An operator sits at a machine cabinet with a knee recess 825 mm wide and 120 mm deep. The recess must be closed at its back and under the shoes, finishing flush with the cabinet's front, yet open up for service. From the lower front edge's middle (y back, z up), M4 threads lie at x ±124 and ±372 in two bars: one behind y 1.5 at z 11, the other behind y 121.5 at z 593.5. A pan crosses at z 603.5, and a base tube's front face stands at y 121.5 from z 15 to 55. Knees brush the panel, and a resting shoe presses down with 100 N. The call is for 200 a year.

One bent sheet can close back, bottom and front edge with no joints to collect dirt. It is 1.5 mm DC01, laser-cut and bent twice.

The back rises at y 120, so its rear face rests on the base tube. At z 25 the sheet turns forward as a 120 mm ledge, then down as a 25 mm lip in the front plane. The lip stiffens the ledge and hides the lower bar. A shoe's 100 N on a 100 mm wide strip of ledge gives (100 x 120 / 4) / 37.5 = 80 MPa, which this steel takes without a set.

The width is 823 mm, 1 mm free at each side, and the top ends 1 mm below the pan, so the panel draws straight out to the front. Eight 4.5 mm holes meet the two rows of threads.

The model, in CadQuery:

```python
"""Knee panel."""

import cadquery as cq

CLEAR = {3: 3.4, 4: 4.5, 5: 5.5, 6: 6.6, 8: 9}  # ISO 273 clearance holes

SKIN = 1.5
CAB_LEFT = -555
CAB_RIGHT = 745
CAB_BOTTOM = 105
CAB_TOP = 750
LEFT_PEDESTAL_W, RIGHT_PEDESTAL_W, KNEE_D, LEDGE_H = 235, 240, 120, 25
KNEE_LEFT, KNEE_RIGHT = CAB_LEFT + LEFT_PEDESTAL_W, CAB_RIGHT - RIGHT_PEDESTAL_W
KNEE_W = KNEE_RIGHT - KNEE_LEFT
TUBE = 40
PAN_Z = CAB_TOP - TUBE - SKIN
PANEL_BAR, KNEE_SCREW_X = (5, 20), [248 * k for k in (-1.5, -0.5, 0.5, 1.5)]
KNEE_SCREW_Z = (CAB_BOTTOM + 11, PAN_Z - PANEL_BAR[1] / 2)
PANEL_H = PAN_Z - CAB_BOTTOM - 1

# Folded section: upright panel, ledge and lower flange
panel = (
    cq.Workplane("YZ")
    .polyline([
        (KNEE_D, PANEL_H),
        (KNEE_D, LEDGE_H),
        (0, LEDGE_H),
        (0, 0),
        (SKIN, 0),
        (SKIN, LEDGE_H - SKIN),
        (KNEE_D + SKIN, LEDGE_H - SKIN),
        (KNEE_D + SKIN, PANEL_H),
    ])
    .close()
    .extrude((KNEE_W - 2) / 2, both=True)
)

# Bends, with an inside radius of one thickness
for y, z, radius in [
    (KNEE_D + SKIN, LEDGE_H - SKIN, 2 * SKIN),
    (KNEE_D, LEDGE_H, SKIN),
    (0, LEDGE_H, 2 * SKIN),
    (SKIN, LEDGE_H - SKIN, SKIN),
]:
    panel = panel.edges("|X").edges(cq.selectors.NearestToPointSelector((0, y, z))).fillet(radius)

# Screw holes through the lower flange and the top of the panel
knee_holes = (
    cq.Workplane("XZ", origin=(0, -SKIN, 0))
    .pushPoints([(x, z - CAB_BOTTOM) for x in KNEE_SCREW_X for z in KNEE_SCREW_Z])
    .circle(CLEAR[4] / 2)
    .extrude(-(KNEE_D + 3 * SKIN))
)

result = panel.cut(knee_holes)
```
